A robot station and its conveyor each stand on four screw-adjusted feet. This piece joins a foot's spindle to the frame.

- Spindle: M16, vertical, its thread running from 18 to 82 mm above the floor at the middle setting. A spanner turns the foot below that thread and needs the space up to 40 mm.
- On the station, the frame is a flat steel plate with its underside 90 mm above the floor.
- On the conveyor, the spindle stands in a corner, 20 mm from the inner faces of two upright steel panels.
- One design serves both.
- Worst load: the whole station on one foot on a bad floor, 490 kg or 4.8 kN, downward.
- Indoor use, often moved and re-levelled.
- 1,600 a year.

The same piece has to hang under a plate and sit in a corner of two panels. A round bar does both without being turned to any angle. At 40 mm diameter it just touches both panels, 20 mm from the spindle, and can be welded to them along its height.

It is sawn from S235 bar, which welds to the frames without special care. At 45 mm long it fills the height from the plate's underside down to 45 mm above the floor, so the spanner keeps its space.

The M16 thread runs right through, since the spindle must be free to rise. On the station it can rise 8 mm from the middle setting before its tip meets the plate. At the middle setting 37 mm of it is engaged, more than two diameters. If half the thread's cylinder shears, 4.8 kN gives 4,800 / (π × 14 × 37 × 0.5) = 6 MPa, so the thread's length serves adjustment and steadiness more than strength.

CAD program (FreeCAD, mm):

```python
"""Foot block. z = 0 is its lower face, 45 mm above the floor at the middle setting; z points up."""

import FreeCAD as App
import Part
from FreeCAD import Vector

FOOT_BLOCK = (40, 45)
FOOT_BLOCK_THREAD = 16

block = Part.makeCylinder(FOOT_BLOCK[0] / 2, FOOT_BLOCK[1])
block = block.cut(Part.makeCylinder(FOOT_BLOCK_THREAD / 2, FOOT_BLOCK[1] + 2, Vector(0, 0, -1)))

result = block
Part.show(result)
```
